An idler presses on the back of a small timing belt inside a robot arm. We need the piece that carries it and sets the belt's tension.

The datum is the top of a fixed pillar, 22 mm across, with an M5 thread in its centre, 11 mm deep.
1. The idler's inner ring has a 15 mm bore and stands from 0 to 14 mm high.
2. The idler must move at least 3 mm either way from the middle, across the belt, and stay where it is set.
3. The idler's load is up to 60 N.
4. A tray surrounds the place from 15 to 26 mm high, with a hole of 26 mm centred on the thread. A lid closes the arm at 30 mm.
5. Adjustment is from above, in a narrow pocket, with the lid off.
6. Make 150 a year.

A slotted slide would have to be pushed sideways deep in the pocket. I use an eccentric, which is set from above: a round journal with its screw hole off centre. Turning it moves the idler, and tightening the same M5 screw locks it.

The hole is 3.5 mm off the axis, which gives 3.5 mm either way. In a 14.98 mm journal this leaves 1.3 mm of wall beside the 5.3 mm hole. For that thin side I choose 303 stainless, turned. The idler's 60 N turns it with at most 0.21 N m, which the clamped screw holds by friction.

The journal is as long as the idler's ring, 14 mm. Over it a head of 18 mm, 6 mm high, keeps the ring down. When turned, the head sweeps a radius of 12.5 mm, inside the tray's 13 mm. Two 3.1 mm holes in its top take a pin spanner. The screw's head ends at 25 mm, under the lid.

The model, in CadQuery:

```python
"""Wrist eccentric."""

import cadquery as cq

BELT_W = 10
IDLER_BORE = 15
WRIST_IDLER_W = BELT_W + 4
THROW, ECCENTRIC_D, ECCENTRIC_HEAD, SPANNER_HOLES = 3.5, 18, 6, [(-4.5, -4), (-4.5, 4)]


def eccentric(width):
    """Turned about its screw with a pin spanner, it presses an idler on the belt's back."""
    top = width + ECCENTRIC_HEAD
    body = cq.Workplane("XY").circle((IDLER_BORE - 0.02) / 2).extrude(width).faces("<Z").edges().chamfer(0.3)
    head = (
        cq.Workplane("XY", origin=(0, 0, width))
        .circle(ECCENTRIC_D / 2)
        .extrude(ECCENTRIC_HEAD)
        .faces(">Z")
        .edges()
        .chamfer(0.3)
    )
    return (
        body.union(head)
        .faces(">Z")
        .workplane(origin=(0, 0, top))
        .pushPoints([(THROW, 0)])
        .hole(5.3)  # ISO 273, fine
        .pushPoints(SPANNER_HOLES)
        .hole(3.1, 4)
    )


result = eccentric(WRIST_IDLER_W)
```
